Two cabinet doors of a driverless truck close against a fixed steel strip, 180 wide, and need something behind it for their latches to grip and their seals to press on. Measured back from the cabinet front, the strip's rear face is at y = 5. The doors begin at x = ±94, and their inner faces lie at about y = 7.4 there. The foam seals are 16 wide and 11 thick. Each latch swings a tongue in to x = ±90, at heights from 987 to 1,023 above the floor, with its gripping face at about y = 18.4. A lamp's nut on the strip begins at a height of 1,064. A latch pulls with about 100 N. One is fitted per truck, 60 a year.

The piece needs a flat middle to fix to the strip and two wings that reach behind the doors. It is 3 mm DC01, laser-cut and bent four times, and it can be spot welded to the strip, which leaves no screw heads on the front.

The wings stand 10 mm further back than the middle. Their front faces are at y = 15, so an 11 mm seal is pressed to about 7.6. Their rear faces are at y = 18, just in front of the latch tongues.

They reach x = ±112, which gives each tongue 22 mm of overlap and room for the seal outside the door's edge. A pull of 100 N on an 80 mm length of wing, 57 mm out from the fixed middle, bends it by under 0.2 mm.

The keeper runs from 580 to 1,040 above the floor, past the latches and clear of the lamp's nut.

The part in CadQuery (millimetres):

```python
"""Door keeper."""

import math

import cadquery as cq

SHEET = 3  # cabinet sheet, and its inside bend radius
STRIP_Y = 2
KEEPER_ZS = (580, 1040)
KEEPER_HALF = 112
KEEPER_Y = 15

back = STRIP_Y + SHEET
# shift of the far face's corners along x at each bend
miter = SHEET * math.tan(math.atan2(KEEPER_Y - back, 62 - 44) / 2)


def bends(*ys):
    """Picks the upright edges at the bends that lie at the given y values."""
    return lambda e: abs(e.Center().x) < KEEPER_HALF - 1 and any(abs(e.Center().y - y) < 1e-3 for y in ys)


keeper = (
    cq.Workplane("XY", origin=(0, 0, KEEPER_ZS[0]))
    .polyline([
        (-KEEPER_HALF, KEEPER_Y),
        (-62, KEEPER_Y),
        (-44, back),
        (44, back),
        (62, KEEPER_Y),
        (KEEPER_HALF, KEEPER_Y),
        (KEEPER_HALF, KEEPER_Y + SHEET),
        (62 - miter, KEEPER_Y + SHEET),
        (44 - miter, back + SHEET),
        (-44 + miter, back + SHEET),
        (-62 + miter, KEEPER_Y + SHEET),
        (-KEEPER_HALF, KEEPER_Y + SHEET),
    ])
    .close()
    .extrude(KEEPER_ZS[1] - KEEPER_ZS[0])
)

# inside, then outside of the bends
keeper = keeper.edges("|Z").filter(bends(KEEPER_Y, back + SHEET)).fillet(SHEET)
keeper = keeper.edges("|Z").filter(bends(KEEPER_Y + SHEET, back)).fillet(2 * SHEET)

result = keeper
```
